- The moving face of a guided air cylinder, to which customers bolt their tools.
- Datum: middle of the underside, z up.
- Piston rod at the centre: 16 mm, flats 14 mm across, held by an M8 × 16 low-head screw, head 13 × 5 mm.
- Guide rods at (-20, -20) and (20, 20): 8 mm, flats 6.5 mm across, each held by an M4 × 12 screw, head 7 × 4 mm.
- All three rods must find their own line in their bushes before tightening, and must not turn during it.
- M5 screws that mount the cylinder, heads 8.5 mm, are reached through this part at (20, -20) and (-20, 20).
- Tools: four M6 threads on a 40 mm circle, on the x and y axes; nothing may stand above the tool face.
- Loads: 314 N at 20 mm off centre, 1.2 N m of twist, and a 5.5 kN jerk away from the piston rod.
- Room 60 × 60 mm, up to z 20. Low mass; 3,000 a year.

Pockets and holes from both faces make this a milled piece, cut from 6061-T6 flat bar in two set-ups and anodised black. It is 51 mm square.

The thickness is a sum at the centre. A 2 mm pocket for the rod, 4.5 mm of clamped metal and a 5.5 mm counterbore for the M8 head make 12 mm. The 5.5 kN jerk shears the clamped metal around the head at 5,500/(π × 13 × 4.5) = 30 MPa.

The pockets are 16.6 × 14.3 mm for the piston rod and 8.4 × 6.8 mm for the guides. They hold the flats against turning but let each rod settle before its screw is tight. The guides' longer float lies along the line through the rods, where errors in their spacing appear.

Counterbores sink every screw head below the tool face. Two 9 mm holes pass the mounting screws, and the M6 threads run through the full thickness.

The part in build123d (millimetres):

```python
"""Tooling plate. Origin: the middle of the underside."""

from build123d import *

BREAK = 0.3  # edge breaks and small lead-ins
PROFILE_R = 0.4  # on the plate's four upright edges
CORNER_PITCH = 40
GUIDES = [(side * CORNER_PITCH / 2, side * CORNER_PITCH / 2) for side in (-1, 1)]
MOUNTS = [(-x, y) for x, y in GUIDES]
ROD_D = 16
GUIDE_D = 8
KEY_DEPTH = 2  # each rod ends in a pocket of the plate, which holds it by its flats
FLATS_AF = 14
FLATS_TURN = -20  # degrees from the x axis to the long sides of the rod's pocket
GUIDE_FLATS_AF = 6.5
PLATE_W, PLATE_T = 51, 12
CENTRE_CBORE_D = 14
CENTRE_CBORE_DEPTH, CENTRE_HOLE_D = 5.5, 9
GUIDE_CBORE_D = 8
GUIDE_CBORE_DEPTH, GUIDE_HOLE_D = 5, 4.5
ROD_POCKET = (ROD_D + 0.6, FLATS_AF + 0.3, 3.5)
GUIDE_POCKET = (GUIDE_D + 0.4, GUIDE_FLATS_AF + 0.3, 2.2)
GUIDE_TURN = 45  # degrees: the longer float lies along the line through the rods
ACCESS_D = 9  # passes the head of an M5 mounting screw
TOOL_CIRCLE, TOOL_HOLES = 40, 4
TOOL_TAP = 6
UP = (Align.CENTER, Align.CENTER, Align.MIN)


def rims(part, d, *heights):
    """The round edges of diameter d that lie at these heights."""
    return part.edges().filter_by(GeomType.CIRCLE).filter_by(
        lambda e: abs(2 * e.radius - d) < 0.001 and any(abs(e.arc_center.Z - z) < 0.001 for z in heights))


with BuildPart() as plate:
    Box(PLATE_W, PLATE_W, PLATE_T, align=UP)
    fillet(plate.edges().filter_by(Axis.Z), PROFILE_R)
    with BuildSketch():
        RectangleRounded(*ROD_POCKET, rotation=FLATS_TURN)
        with Locations(*GUIDES):
            RectangleRounded(*GUIDE_POCKET, rotation=GUIDE_TURN)
    extrude(amount=KEY_DEPTH, mode=Mode.SUBTRACT)
    chamfer(plate.edges().group_by(Axis.Z)[0] + plate.edges().group_by(Axis.Z)[-1], BREAK)
    with Locations((0, 0, PLATE_T)):
        CounterBoreHole(CENTRE_HOLE_D / 2, CENTRE_CBORE_D / 2, CENTRE_CBORE_DEPTH)
        with Locations(*GUIDES):
            CounterBoreHole(GUIDE_HOLE_D / 2, GUIDE_CBORE_D / 2, GUIDE_CBORE_DEPTH)
        with Locations(*MOUNTS):
            Hole(ACCESS_D / 2)
        with PolarLocations(TOOL_CIRCLE / 2, TOOL_HOLES):
            Hole(TOOL_TAP / 2)
    chamfer(rims(plate, ACCESS_D, 0, PLATE_T), BREAK)
    chamfer(rims(plate, CENTRE_CBORE_D, PLATE_T) + rims(plate, GUIDE_CBORE_D, PLATE_T), BREAK)

result = plate.part
```
